Design one grip that holds a lamp cord at either end: under the ceiling housing and on top of the lampholder. Six go into each light, so 60,000 a year. All sizes run from the shoulder that seats on the housing or holder.

- Housing end: a 10.2 mm hole, then sheet, washer, tether eye and an M10 × 1 nut, 5.5 mm in all.
- Holder end: a 10.2 mm recess 1.7 mm deep, then 4.8 mm of M10 × 1 thread.
- Inside sits a flexible liner, 7.5 mm in diameter. Its 9.5 mm flange bears on the stem's end, 7 mm behind the shoulder. Its barb, 2 mm wide and 0.4 mm high, lies 7.8 to 10.2 mm in front.
- Opposite the barb, 9 mm in front, an M4 × 4 nylon screw presses the liner with 188 N, or 310 N if overtightened.

The cord pulls with up to 60 N. The grip is visible and should look like polished gold-coloured metal.

Everything here is round except one cross hole, so the grip is turned from C360 brass bar, cross-drilled, tapped, polished and lacquered, with the shoulder left bare for earth. The visible part is 12 mm across and 12.5 mm long.

The stem is 7 mm long, which passes the 5.5 mm stack. Its first 1.5 mm is plain: it centres in the housing's hole and fits inside the holder's 1.7 mm recess, so the shoulder seats and all 4.8 mm of thread engages.

A 7.6 mm bore gives the liner 0.1 mm of play. The screw gets 2.2 mm of thread in the wall, about three turns. The same tapping drill runs on across the bore and leaves a 3.3 mm pit in the far wall. That pit catches the barb and costs no extra operation. At the drill's point 0.8 mm of wall remains, so the pit doesn't show outside.

CAD program (OpenSCAD, mm):

```openscad
// Cord grip.

$fn = 96;

// chamfers on turned edges and fine threads
EDGE = 0.3;
LEAD_IN = 0.6;
M4 = 4;
M4_PITCH = 0.7;
ENTRY = 10;
GRIP_D = 12;
GRIP_H = 12.5;
GRUB_Z = 9;
GRIP_STEM = 7;
GRIP_BORE = 7.6;
PIT_Y = 4.2;
DRILL_POINT = 1;
eps = 0.01;

module grip() {
    rotate_extrude()
        polygon([
            [GRIP_BORE / 2, -GRIP_STEM],
            [ENTRY / 2 - LEAD_IN, -GRIP_STEM],
            [ENTRY / 2, -GRIP_STEM + LEAD_IN],
            [ENTRY / 2, 0],
            [GRIP_D / 2, 0],
            [GRIP_D / 2, GRIP_H - EDGE],
            [GRIP_D / 2 - EDGE, GRIP_H],
            [GRIP_BORE / 2 + EDGE, GRIP_H],
            [GRIP_BORE / 2, GRIP_H - EDGE],
        ]);
}

module grub_hole() {
    translate([0, 0, GRUB_Z])
        rotate([90, 0, 0])
            cylinder(d = M4, h = GRIP_D / 2 + eps);
}

module pit() {
    translate([0, 0, GRUB_Z])
        rotate([-90, 0, 0])
            rotate_extrude()
                polygon([
                    [0, 0],
                    [(M4 - M4_PITCH) / 2, 0],
                    [(M4 - M4_PITCH) / 2, PIT_Y],
                    [0, PIT_Y + DRILL_POINT],
                ]);
}

difference() {
    grip();
    grub_hole();
    pit();
}
```
